- Holds an air sander under a robot's tool block. Datum: centre of the tool flange, z away from the robot, mm.
- Tool block: a flat side at x = 22, 54 wide, from z = 0 to 36, with M5 threads at y ±20, z = 22.
- Sander: back face at z = 52, centred on x = 4; four M5 threads at x -2 and 10, y ±20; 0.6 kg. It is bolted on before the bracket goes to the block, and its screw heads are 5 high.
- Pad: 130 long in x, and must stay square to the tool axis.
- Load: 50 N along z, anywhere on the pad.
- Sanding dust all round.
- 400 a year.

With the pad's edge at x = -61, the 50 N acts 83 mm from the block's face, a moment of 4.2 N m. An angle 54 mm wide and 6 thick keeps 43 mm of width beside two screw holes, and sees about 4,150 / (43 x 6² / 6) = 16 MPa there, so stiffness and squareness matter more than strength.

That favours milling from a solid 6061 block over bent sheet: the two faces are cut square, and the corner has no bend radius to keep clear of the tool block.

One leg lies on the block from z = 10 and runs on to 52. The other carries the sander, from x = -20 to 28. Its upper face is at z = 46, 10 mm below the block, which leaves room for the sander's screw heads. All six holes are 5.5 mm, plain, and drilled square to their faces. The two legs alone would square the pad only about y. About x, the play of the two block screws, 40 mm apart, would let the bracket lean by 0.5 / 40, or 0.7°. So a step 10 mm high stands on the sander's leg from x = 15 to 22, over the full width, and is held up against the block's underside at z = 36 while the block screws are tightened. The sander's screw heads, 8.5 across, reach x = 14.5 with their play, and stay clear of it. The corner between the step and the upright leg may keep a radius of up to 0.5, which the block's broken edge clears.

CAD program (CadQuery, mm):

```python
"""Sander bracket."""

import cadquery as cq

CLEAR = {2: 2.4, 2.5: 2.9, 3: 3.4, 4: 4.5, 5: 5.5, 12: 13.5}

BLOCK = (-36, 22, 27, 36)
DOWN_T = 6
DOWN_Z = 52
DOWN_X = 4
DOWN_TIP, DOWN_TOP = -20, 10  # ends of the lower sander's bracket, in x and in z
DOWN_STEP = 15  # from here to the upright leg a step bears on the block's underside, and squares the pad about x
SANDER_HOLES = [(x, y) for x in (-6, 6) for y in (-20, 20)]
DOWN_SCREWS = [(y, 22) for y in (-20, 20)]

inner, outer, floor = BLOCK[1], BLOCK[1] + DOWN_T, DOWN_Z - DOWN_T
bracket = (
    cq.Workplane("XZ")
    .polyline([
        (DOWN_TIP, floor), (DOWN_STEP, floor), (DOWN_STEP, BLOCK[3]), (inner, BLOCK[3]),
        (inner, DOWN_TOP), (outer, DOWN_TOP), (outer, DOWN_Z), (DOWN_TIP, DOWN_Z),
    ])
    .close()
    .extrude(BLOCK[2], both=True)
    # sander screws
    .copyWorkplane(cq.Workplane("XY", origin=(DOWN_X, 0, DOWN_Z)))
    .pushPoints(SANDER_HOLES)
    .hole(CLEAR[5])
    # block screws
    .copyWorkplane(cq.Workplane("YZ", origin=(outer, 0, 0)))
    .pushPoints(DOWN_SCREWS)
    .hole(CLEAR[5])
)

result = bracket
```
